- Sits between the tips of two steel lever arms behind a wearer's heel and holds the M5 eye bolt that a spring pulls on.
- Datum: the bolt's upright axis at half the arms' height; x to the rear, mm.
- Arms: 22 high, inner faces 8.5 apart, parallel from x -11 on. M3 cross screws at x -7.5, z 5 and -5. Round spacers, 5 across, stand at x 7.
- Eye: centre at z 15, 11 across outside, lying fore and aft. The thread starts 7 below its centre. It must be adjustable downward by 4 and upward by 6.
- The bolt has a square nut above, 8 wide and 2.7 high, which must not turn, and a hexagon nut below.
- Pull: 350 N, leaning up to 36 degrees forward.
- Needed: four a year, for use in sweat and dust.

I saw this from 6061 flat bar, 8.5 mm wide to match the gap, so the arms close on it without bending. It is 16 mm long and ends at x 4.4, just short of the spacers.

The eye's adjustment fixes the nut's seat. Eye centre at 15, less 7 of plain shank, 4 of travel and 2.7 of nut, leaves 1.3; I mill the seat at z 1.0. It is open to the rear. The arms hold the nut's sides and a shoulder stands in front of it, so one spanner below is enough.

Ahead of the seat the block rises to z 9 round the upper cross screw. When the eye is lowered it would strike that shoulder's edge, so the edge has a 2 mm bevel, which leaves about 0.2 mm.

At full pull, with the eye raised by 6, the two cross screws resist about 6.4 N m over 10 mm, or 640 N each. With its share of the pull itself, the upper one sees up to 760 N. On 3 × 8.5 mm of aluminium that is 30 MPa.

CAD program (OpenSCAD, mm):

```openscad
// Anchor block. Keeps the arms apart at their tips; the eye bolt's two nuts clamp it.
//
// The origin lies 100 mm ahead of the bolt's axis, at half the arms' height.

$fn = 96;

M3_HOLE = 3.4;
LEVER = 100;
LEVER_H = 22;
ANCHOR_D = 5;
BLOCK_W = 8.5;
BLOCK_L = 16;
TIP_SCREWS = [for (w = [-5, 5]) [LEVER - 7.5, w]];
EYE_RISE = 15;
EYE_PLAIN = 7;
EYE_TRIM = 4;  // the eye can be set down by so much, and up by 6
TRIM_NUT_W = 8;  // square nut DIN 562 M5, which the arms keep from turning
TRIM_NUT_H = 2.7;
BLOCK_X = 96.4;
BLOCK_TOP = 9;
BLOCK_BEVEL = 2;  // bevelled for the lowered eye
SEAT_X = LEVER - TRIM_NUT_W / 2 - 0.1;  // the square nut's seat
SEAT_Z = EYE_RISE - EYE_TRIM - EYE_PLAIN - TRIM_NUT_H - 0.3;
eps = 0.01;

// side view, x along the lever and y up
module profile() {
    back = BLOCK_X - BLOCK_L / 2;
    front = BLOCK_X + BLOCK_L / 2;
    difference() {
        polygon([
            [back, -LEVER_H / 2],
            [front, -LEVER_H / 2],
            [front, SEAT_Z],
            [SEAT_X, SEAT_Z],
            [SEAT_X, BLOCK_TOP - BLOCK_BEVEL],
            [SEAT_X - BLOCK_BEVEL, BLOCK_TOP],
            [back, BLOCK_TOP]
        ]);
        for (p = TIP_SCREWS)
            translate(p) circle(d = M3_HOLE);
    }
}

difference() {
    rotate([90, 0, 0])
        linear_extrude(BLOCK_W, center = true)
            profile();
    // eye bolt
    translate([LEVER, 0, -LEVER_H / 2 - eps])
        cylinder(r = ANCHOR_D / 2 + 0.1, h = LEVER_H / 2 + SEAT_Z + 2 * eps);
}
```
